We need the plate in the rover's rear face that carries the arm's port. Four a year.

Datum: the port's axis, on the outer face of the frame; x across, y down.

- Frame: cross rails of 6061 box tube, 30 deep, run above and below. Their facing sides lie at y = -135 and y = +135, and their outer faces are in the datum plane.
- Port: 250 square, 10 thick at its edge, held from outside by eight M6 × 20 screws on a 108 grid (no screw in the centre). Two 6 mm dowels stand out of its back at x = -60, y = ±60. A 28 mm contact block ends 10 mm inside its back at x = 75, y = 0, and its 8 mm cable leaves there.
- Radiators: one on each side, from x = ±135 outward, flat on the same face, with M5 screws at x = ±150, y = ±105.

The arm, stretched out level, puts 960 N m of bending on the port. Towing adds 1 kN of pull. Nobody can hold nuts behind the plate.

The plate fills the height between the rails, so it is 270 high, and 320 wide to reach under both radiators' edges. I cut it by laser from 8 mm 6061-T6, which welds to the rails of the same alloy, and set it flush with their outer faces so that port and radiators lie flat.

The bending loads the port's screws. Over the 216 mm between the outer screw rows, 960 N m is 4.4 kN, or 1.5 kN on each of three M6 screws. Eight millimetres give each screw 1.3 diameters of thread. As there is no access for nuts, all eight M6 and the four M5 holes are tapped through.

The dowel holes are 6.1, so the dowels locate the port without fighting the screws. The cable gets a 36 mm hole at x = 75. A 96 mm hole in the middle leaves 9 mm of metal between the two. After the laser, only drilling and tapping remain.

The model, in CadQuery:

```python
"""Rear plate."""

import cadquery as cq

BODY_WIDTH = 770
FRAME_BOTTOM = 680
FRAME_TOP = 1000
TUBE = 30
TOP_TUBE = 20
PLATE_T = 8
PLATE_WIDTH = 320
RAIL_Y = (BODY_WIDTH - TUBE) / 2
BAY_BOTTOM = FRAME_BOTTOM + TUBE
BAY_TOP = FRAME_TOP - TOP_TUBE
POST_SCREWS_Z = (30, 240)
SINK_SCREW_Y = 110
SHOULDER_Z = 845
PORT_SCREW = 108
GUIDE_R = 75
PORT_DOWEL_D = 6

PORT_SCREWS = [(i * PORT_SCREW, j * PORT_SCREW) for i in (-1, 0, 1) for j in (-1, 0, 1) if i or j]
PORT_DOWELS = [(60, 60), (60, -60)]


def bay_plate(centre_z):
    """Fills the height between the rails; y points down from that height."""
    return (
        cq.Workplane("XY")
        .center(0, centre_z - (BAY_TOP + BAY_BOTTOM) / 2)
        .rect(PLATE_WIDTH, BAY_TOP - BAY_BOTTOM)
        .extrude(PLATE_T)
    )


result = (
    bay_plate(SHOULDER_Z)
    .faces(">Z")
    .workplane(origin=(0, 0, PLATE_T))
    .pushPoints([(GUIDE_R, 0)])
    .hole(36)
    .pushPoints([(0, 0)])
    .hole(2 * 48)
    .pushPoints([(-x, y) for x, y in PORT_DOWELS])
    .hole(PORT_DOWEL_D + 0.1)
    .pushPoints(PORT_SCREWS)
    .hole(6)
    .pushPoints([(side * (RAIL_Y - 2 * SINK_SCREW_Y), SHOULDER_Z - BAY_BOTTOM - z) for side in (1, -1) for z in POST_SCREWS_Z])
    .hole(5)
)
```
